Joins a power supply's front cap to its case, with the fan's air passing through. Datum: x right of centre, y back from the front, z up from the underside; mm.

- Cap: wings' inner faces z 1 and 40, ending at y 33; M3 screws from above and below at x -32.3 and 19.3, y 26.5.
- The cap is open above and below the fan (x -26.9 to 13.9). Fan 40 square, centre (-6.5, 20.5), back at y 21. Close the gap from there to the case, flush with z 0 and 41.
- Case from y 33.2, walls' inner faces x ±38.2. M3 screws, both sides: y 39.5, z 10.5 and 22. Also z 34.5 at y 41 left and 49 right, where a 0.8 cover flange (z 31 up) slides down inside the wall.
- Circuit board from y 35, top z 5.6.
- M4 earth screw from the front at (31, 32).
- Load: 150 N forward, at z 36.5.
- 20,000 a year.

Several jobs meet in one folded sheet: 1 mm DC01 steel, stamped in a progressive die, tumbled and nickel-plated, which also gives the earth lug a clean contact.

The web stands at the cap's rear edge, with a window 55.5 x 30 for air and leads. Four lips run forward under the cap's wings with 0.1 mm play. Between them two strips, 38 wide, stand flush with the outside and end 0.6 mm behind the fan. A 1 mm slit parts strips from lips, because they lie at different heights.

Four ears run back. The lower two lie on the case walls. The upper two are set in by 1.1 mm, so that the 0.8 mm cover flange can slide between.

All threads are collars drawn from the sheet, 2 mm long, where the bare sheet would give 1. The pull lies near the top, so the upper screws take most of it: in front 150 x 36.5/41/2 = 67 N each.

The part in CadQuery (millimetres):

```python
"""Bulkhead. Joins cap and case."""

import math

import cadquery as cq

WIDTH = 78
HEIGHT = 41
CASE_T, FRONT_T, BEND_R = 0.8, 1, 1
INSIDE = WIDTH / 2 - CASE_T  # inner face of a side wall
PLAY = 0.1  # between sheets that slide over each other
EAR_X = INSIDE - CASE_T - 3 * PLAY
CAP_DEPTH = 33
M3 = 3
COLLAR_H = 1
M4 = 4  # the earth screw
WING_SCREWS = [(-32.3, 26.5), (19.3, 26.5)]
COVER_SCREWS = [(side, y, 34.5) for side, y in ((-1, 41), (-1, 204), (1, 49), (1, 204))]  # side, y, z
FRONT_SCREWS = COVER_SCREWS[::2]
BULKHEAD_SCREWS = [(side, 39.5, z) for side in (-1, 1) for z in (10.5, 22)]
MID = HEIGHT / 2
FAN_X = -6.5
FAN_T = 20
STRIP_W = 38
STRIP_GAP = 0.6
LIP_SLIT = 1  # both strips are slit from the lips beside them, which lie 1.1 further in, not joggled to them
EAR_Y, SIDE_EAR_Y, SIDE_EAR_Z, UPPER_EAR_Z = 22, 44, (7, 25), (31.5, 37.4)
WINDOW_X = (-29.5, 26)
WINDOW_Z = (5.5, 35.5)
EARTH_AT = (31, 32)


def span(x, z):
    """A rectangle of the upright sheet, between two x and two z."""
    return (
        cq.Workplane("XZ", origin=(0, CAP_DEPTH, 0))
        .center(sum(x) / 2, sum(z) / 2)
        .rect(abs(x[1] - x[0]), abs(z[1] - z[0]))
        .extrude(FRONT_T)
    )


def flange(plane, width, length):
    """A quarter bend about the plane's origin and the flat sheet beyond it, centred on the plane."""
    outer, c = BEND_R + FRONT_T, math.sqrt(0.5)
    return (
        cq.Workplane(plane)
        .moveTo(outer, 0)
        .threePointArc((outer * c, outer * c), (0, outer))
        .lineTo(-length, outer)
        .lineTo(-length, BEND_R)
        .lineTo(0, BEND_R)
        .threePointArc((BEND_R * c, BEND_R * c), (BEND_R, 0))
        .close()
        .extrude(width / 2, both=True)
    )


def on_walls(screws, x=WIDTH / 2):
    return [cq.Plane((side * x, y, z), normal=(side, 0, 0)) for side, y, z in screws]


def on_wings(depth=0):
    return [
        cq.Plane((x, y, MID + up * (MID - depth)), normal=(0, 0, up))
        for up in (1, -1)
        for x, y in WING_SCREWS
    ]


def tapped_collars(body, places, t, d=M3):
    """Adds collars to the body, behind the sheet whose face lies at each place."""
    for place in places:
        body = body.union(cq.Workplane(place).circle((d + t) / 2).extrude(-(t + COLLAR_H)))
    for place in places:
        body = body.cut(cq.Workplane(place).circle(d / 2).extrude(-(t + COLLAR_H)))
    return body


def bulkhead_collars():
    return on_wings(FRONT_T + PLAY) + on_walls(BULKHEAD_SCREWS, INSIDE) + on_walls(FRONT_SCREWS, EAR_X)


def earth_point(out=0):
    return cq.Plane((EARTH_AT[0], CAP_DEPTH - FRONT_T - out, EARTH_AT[1]), (0, 0, -1), (0, -1, 0))


knee = BEND_R + FRONT_T
half, y, root = EAR_X - knee, CAP_DEPTH - knee, CAP_DEPTH + BEND_R
strip = (FAN_X - STRIP_W / 2, FAN_X + STRIP_W / 2)
lips = [  # x from and to, depth, front
    (strip, 0, FRONT_T + FAN_T + STRIP_GAP),
    ((-half, strip[0] - LIP_SLIT), FRONT_T + PLAY, EAR_Y),
    ((strip[1] + LIP_SLIT, half), FRONT_T + PLAY, EAR_Y),
]
ears = [  # side, outer face, z from and to, end
    ear
    for side, screw_y, _ in FRONT_SCREWS
    for ear in ((side, INSIDE, SIDE_EAR_Z, SIDE_EAR_Y), (side, EAR_X, UPPER_EAR_Z, screw_y + 4))
]

bulkhead = span((-half, half), (HEIGHT - UPPER_EAR_Z[1], UPPER_EAR_Z[1]))
for x, depth, _ in lips:
    bulkhead = bulkhead.union(span(x, (depth + knee, HEIGHT - depth - knee)))
for side, face, z, _ in ears:
    bulkhead = bulkhead.union(span((0, side * (face - knee)), z))
bulkhead = bulkhead.cut(span(WINDOW_X, WINDOW_Z).edges("|Y").fillet(6))

for up in (-1, 1):
    for x, depth, front in lips:
        z = MID + up * (MID - depth - knee)
        plane = cq.Plane((sum(x) / 2, y, z), (0, 1, 0), (up, 0, 0))
        lip = flange(plane, x[1] - x[0], y - front)
        bulkhead = bulkhead.union(lip.faces("<Y").edges("|Z").fillet(1))

for side, face, z, end in ears:
    plane = cq.Plane((side * (face - knee), root, sum(z) / 2), (0, -1, 0), (0, 0, side))
    ear = flange(plane, z[1] - z[0], end - root)
    bulkhead = bulkhead.union(ear.faces(">Y").edges("|X").fillet(1.5))

bulkhead = tapped_collars(bulkhead, bulkhead_collars(), FRONT_T)
bulkhead = tapped_collars(bulkhead, [earth_point()], FRONT_T, M4)

result = bulkhead
```
